- Turns a wearable robot arm up and down, driven by a servo at its rear.
- Positions along the shaft, from its rear end:
  - 8.5 mm: a 4 mm spring pin through a hub with a 10.02 mm bore
  - 15 to 21 and 168 to 174 mm: ball bearings with a 10 mm bore
  - 185 and 203 mm: M4 x 8 screws through a flat plate, 4 mm thick, that carries the arm. Its seat lies 3 mm from the shaft's axis.
- The arm's housing has room for the shaft up to 211 mm.
- Torque: 10.6 N m at stall.
- Worst knock: 38 N at the fingertips, 933 mm from the rear end, square to the plate.
- Two a year, in a shop that can't harden or grind.

Bending decides this part. At the rear screw the knock gives 38 × (0.933 - 0.185) = 28.4 N m. The flat and the thread leave about 50 mm³ of section modulus there, so the stress is about 570 MPa. Mild steel would bend. 42CrMo4 rod, bought tempered to 30 HRC and ground to h6, yields at about 750 MPa, and its skin fits the bearings as it is.

The rod is sawn to 210 mm, and its ends are faced and chamfered. A flat 34 mm long, 2 mm deep, gives the plate its seat and starts 2 mm past the front bearing. The M4 threads are blind: 5.1 mm of thread takes the 4 mm of screw, and 1.8 mm of rod stays whole behind the core hole, where bending is highest, or 0.8 mm at the tip of the drill's point.

The pin's hole goes right through. Torque puts 10.6 / 0.010 = 1.06 kN on each side of the pin.

The part in FreeCAD (millimetres):

```python
"""Lift shaft. A length of stock 10 h6 rod, sold tempered and ground; pinned to the hub, with a flat and two M4 threads for the crank.
The threads are blind, so that the rod's back stays whole where the arm bends it."""

import FreeCAD as App
import Part
from FreeCAD import Vector

LEAD_IN = 0.5
LIFT_HORN_X = -246
SHAFT_D, SHAFT_L, SHAFT_X = 10, 210, -243
SHAFT_FLAT = 3
SHAFT_FLAT_L = 34
SHAFT_SCREWS = (-58, -40)
SHAFT_THREAD, SHAFT_CORE, SHAFT_CORE_DEEP = 5.1, 3.3, 6.2  # blind M4 holes in the flat
PIN_D, PIN_AT = 4, 11.5  # from the horn
X = Vector(1, 0, 0)
Z = Vector(0, 0, 1)


def bore(shape, places, d, depth):
    return shape.cut([Part.makeCylinder(d / 2, depth, place, -Z) for place in places])


part = Part.makeCylinder(SHAFT_D / 2, SHAFT_L, Vector(0, 0, 0), X)
part = part.makeChamfer(LEAD_IN, [e for e in part.Edges if isinstance(e.Curve, Part.Circle)])
part = part.cut(Part.makeBox(SHAFT_FLAT_L, SHAFT_D, SHAFT_D, Vector(SHAFT_L - SHAFT_FLAT_L, -SHAFT_D / 2, SHAFT_FLAT)))
mouths = [Vector(x - SHAFT_X, 0, SHAFT_FLAT) for x in SHAFT_SCREWS]
part = bore(part, mouths, SHAFT_CORE, SHAFT_CORE_DEEP)
part = bore(part, mouths, 4, SHAFT_THREAD)  # M4
part = bore(part, [Vector(LIFT_HORN_X + PIN_AT - SHAFT_X, 0, SHAFT_D)], PIN_D, 2 * SHAFT_D)

result = part
Part.show(result)
```
